This bracket hangs under a robot's base and holds the fixed shaft on which an arm swings. Stiffness matters most, because any tilt shows at the tool.

Datum: the shaft's axis, with z = 0 in the arm's middle plane.
- The base's flat pad lies 50 above the axis. It has two M5 threads 38 apart and two 3 H7 holes 12 apart, all at z = -17. The pad is 49 wide.
- The shaft has a 13 mm shank, pressed in from behind as far as its head, which seats at z = -22.
- The arm's first bearing begins at z = -10; its inner ring is 15.8 across and must be the only thing touched. The arm's hub round it is 30 across and begins at z = -11.

At peak the arm's coupler pulls 570 N at z = 10, and the rods add 90 N at z = 0. Dry, indoors, 1,200 pieces a year.

The loads lie beside the bracket: 570 N x 27 mm plus 90 N x 17 mm is at most 17 N m, bending it out of its plane. I make it a T-shaped plate, 10 thick, with a stem 20 wide. Over the 27 mm between boss and foot, steel tilts by 17,000 x 27 / (205,000 x 1,667) = 1.3 mrad. Aluminium would tilt three times as much, so it is C45, milled and, for dry rooms, left bright.

The foot must not gape. Two M5 of class 10.9 at 7 kN each keep a 10 mm deep foot shut up to 14,000 x 10 / 6 = 23 N m.

The foot is 48 wide, with ears 10 high under the screw heads. Two dowels, tight in the bracket, set its place. A 26 mm boss surrounds the shaft's bore. On it stands a land 15.5 across and 2 high, which meets the inner ring and nothing else.

CAD program (FreeCAD, mm):

```python
"""Pivot bracket."""

import math

import FreeCAD as App
import Part
from FreeCAD import Vector

PIVOT_Z = -63
PAD_UNDER = -13
HUB_Z = (-11, 10)
RECESS = 1
BRACKET_Z, BRACKET_BOSS_D, BRACKET_STEM, BRACKET_TOP, BRACKET_EAR, BRACKET_SCREWS, BRACKET_DOWELS, BRACKET_BLEND = (-22, -12), 26, 20, 48, 10, 38, 12, 4.5
BRACKET_SCREW_D = 5  # two screws of class 10.9 at 7 kN each keep the steel bracket's foot shut to 23 N m; peak torque puts 17 on it
PIVOT_SHANK_D = 13
PIVOT_LAND_D = 15.5
DOWEL_GRIP = 0.02
SCREWS = {2: (3.8, 2, 1.5, 2.2, 0.4), 2.5: (4.5, 2.5, 2, 2.9, 0.45), 3: (5.5, 3, 2.5, 3.4, 0.5), 4: (7, 4, 3, 4.5, 0.7), 5: (8.5, 5, 4, 5.5, 0.8), 6: (10, 6, 5, 6.6, 1), 8: (13, 8, 6, 9, 1.25)}
LEAD_IN = 0.3


def bore(d, places, depth, z=0, way=-1):
    """Upright holes from height z, to be subtracted."""
    return [Part.makeCylinder(d / 2, depth, Vector(x, y, z), Vector(0, 0, way)) for x, y in places]


def cross_bore(d, start, way, depth):
    return Part.makeCylinder(d / 2, depth, Vector(*start), Vector(*way))


def mouth(d, start, way, size=LEAD_IN):
    """The lead-in of a bore, to be subtracted."""
    return Part.makeCone(d / 2 + size, d / 2, size, Vector(*start), Vector(*way))


def fit_bore(d, places, depth, z=0, way=-1):
    """Upright reamed holes from height z, each with its lead-in."""
    return bore(d, places, depth, z, way) + [mouth(d, (x, y, z), (0, 0, way)) for x, y in places]


def bracket_outline():
    top = PAD_UNDER - PIVOT_Z
    z = BRACKET_Z[0]
    boss, stem, end, under = BRACKET_BOSS_D / 2, BRACKET_STEM / 2, BRACKET_TOP / 2, top - BRACKET_EAR

    # centres of the blends from boss to stem and from stem to ear
    blend_x = stem + BRACKET_BLEND
    low_y = math.sqrt((boss + BRACKET_BLEND) ** 2 - blend_x ** 2)
    high_y = under - BRACKET_BLEND
    scale = boss / (boss + BRACKET_BLEND)
    half = math.atan2(low_y, blend_x) / 2
    diagonal = BRACKET_BLEND * math.sqrt(0.5)

    sides = []
    for side in (1, -1):
        boss_end = Vector(side * blend_x * scale, low_y * scale, z)
        low_middle = Vector(side * (blend_x - BRACKET_BLEND * math.cos(half)), low_y - BRACKET_BLEND * math.sin(half), z)
        stem_low = Vector(side * stem, low_y, z)
        stem_high = Vector(side * stem, high_y, z)
        high_middle = Vector(side * (blend_x - diagonal), high_y + diagonal, z)
        ear_start = Vector(side * blend_x, under, z)
        ear_low = Vector(side * end, under, z)
        ear_high = Vector(side * end, top, z)
        sides.append([
            Part.Arc(boss_end, low_middle, stem_low).toShape(),
            Part.LineSegment(stem_low, stem_high).toShape(),
            Part.Arc(stem_high, high_middle, ear_start).toShape(),
            Part.LineSegment(ear_start, ear_low).toShape(),
            Part.LineSegment(ear_low, ear_high).toShape(),
        ])
    right, left = sides
    top_edge = Part.LineSegment(Vector(end, top, z), Vector(-end, top, z)).toShape()
    boss_edge = Part.Arc(Vector(-blend_x * scale, low_y * scale, z), Vector(0, -boss, z), Vector(blend_x * scale, low_y * scale, z)).toShape()
    return Part.Face(Part.Wire(right + [top_edge] + left[::-1] + [boss_edge]))


top, middle, land = PAD_UNDER - PIVOT_Z, sum(BRACKET_Z) / 2, HUB_Z[0] + RECESS
bracket = bracket_outline().extrude(Vector(0, 0, BRACKET_Z[1] - BRACKET_Z[0]))
bracket = bracket.fuse(Part.makeCylinder(PIVOT_LAND_D / 2, land - BRACKET_Z[1], Vector(0, 0, BRACKET_Z[1])))

cuts = fit_bore(PIVOT_SHANK_D, [(0, 0)], land - BRACKET_Z[0], BRACKET_Z[0], 1)
for side in (1, -1):
    cuts.append(cross_bore(SCREWS[BRACKET_SCREW_D][3], (side * BRACKET_SCREWS / 2, top, middle), (0, -1, 0), BRACKET_EAR + 1))
    dowel = (3 - DOWEL_GRIP, (side * BRACKET_DOWELS / 2, top, middle), (0, -1, 0))
    cuts += [cross_bore(*dowel, 7), mouth(*dowel)]

result = bracket.cut(cuts).removeSplitter()
Part.show(result)
```
